Between the condenser of a water chiller and its filter drier, liquid R134a needs a short connection. Distances are in mm from the open end of the condenser's outlet tube, which faces right.
- The outlet tube has a bore of 6.2 and is entered by 8.
- The drier's socket has a bore of 6.1 and is 10 deep. Its mouth is 17.6 to the left, 7.5 to the rear and 63.8 up, and it faces the front.
- Drier and condenser are fixed to the same frame.
- Another 6 mm pipe leaves the tube 25 above and turns upward with its axis 15 to the right.
- The frame's deck has its top 50.5 up and its side edge 8 to the right.
- The base's wall stands 24 to the right.
- The pressure reaches 25 bar, at about 78 °C.
- Both joints are brazed by torch. 4,000 a year.

Both ends sit on one frame, so nothing moves between them and the pipe needs no loop. It measures about 150 mm along its corners.

It is soft copper tube, 6 x 0.8 mm, which enters both sockets with a narrow gap for the braze. At 25 bar the wall sees 2.5 x 4.4 / 1.6 = 6.9 MPa.

The pipe turns up 15 mm to the right of the outlet, which leaves 4 mm to the deck's edge and 6 mm to the base's wall. Straight up it would run into the other pipe, and there is no room to pass outside that. So it leans forward by 21.5 mm as it rises and passes in front.

The lean also brings it ahead of the drier, whose socket faces the front. There the pipe turns inward, 10 mm above the deck, and then back onto the drier's axis. The last 15 mm are straight, so the end enters the 10 mm socket squarely. Bends have a radius of 12 mm, two diameters.

CAD program (CadQuery, mm):

```python
"""Liquid pipe, in the chiller's coordinates: x to the right, y to the rear, z up.

The open end of the condenser's outlet tube is at (102, -152.5, 63.5); the pipe starts 8 inside it.
"""

import cadquery as cq

SIDES = (-1, 1)
TUBE_PITCH = 25
TUBES = 10
PIPE_D = 6
PIPE_WALL = 0.8
PIPE_R = 12
FIN_Y = -40
FIN_Z = 76
TUBE_YS = [FIN_Y + (k - (TUBES - 1) / 2) * TUBE_PITCH for k in range(TUBES)]
LOW_ROW, TOP_ROW = (FIN_Z + s * TUBE_PITCH / 2 for s in SIDES)
SOCKET_X = 94
RISER_X = 117
DECK_Z = 114
COLUMN_X = 87.5
COIL_R = 15
GLAND_X = COLUMN_X + COIL_R
CAPILLARY_PITCH = 2.5
CAPILLARY_TURNS = 7.25
DRIER_D = 19
DRIER_L = 90
TIE_STRAP = (3.6, 1.2)
TIE_HEAD = (6.4, 8.8, 4.6)
DRIER_X, DRIER_Y = GLAND_X - CAPILLARY_PITCH * CAPILLARY_TURNS, -55  # its outlet
DRIER_Z = DECK_Z + (DRIER_D + TIE_STRAP[1] + TIE_HEAD[0]) / 2
LIQUID_PIPE = ([(SOCKET_X, TUBE_YS[0], LOW_ROW), (RISER_X, TUBE_YS[0], LOW_ROW), (RISER_X, -174, DRIER_Z), (DRIER_X, -158, DRIER_Z),
                (DRIER_X, DRIER_Y - DRIER_L + 10, DRIER_Z)], PIPE_D, PIPE_WALL, PIPE_R)


def pipe(corners, d, wall, radius):
    path = cq.Wire.makePolygon([cq.Vector(*p) for p in corners]).fillet(radius)
    return (
        cq.Workplane("YZ", origin=corners[0])
        .circle(d / 2)
        .circle(d / 2 - wall)
        .sweep(path)
    )


result = pipe(*LIQUID_PIPE)
```
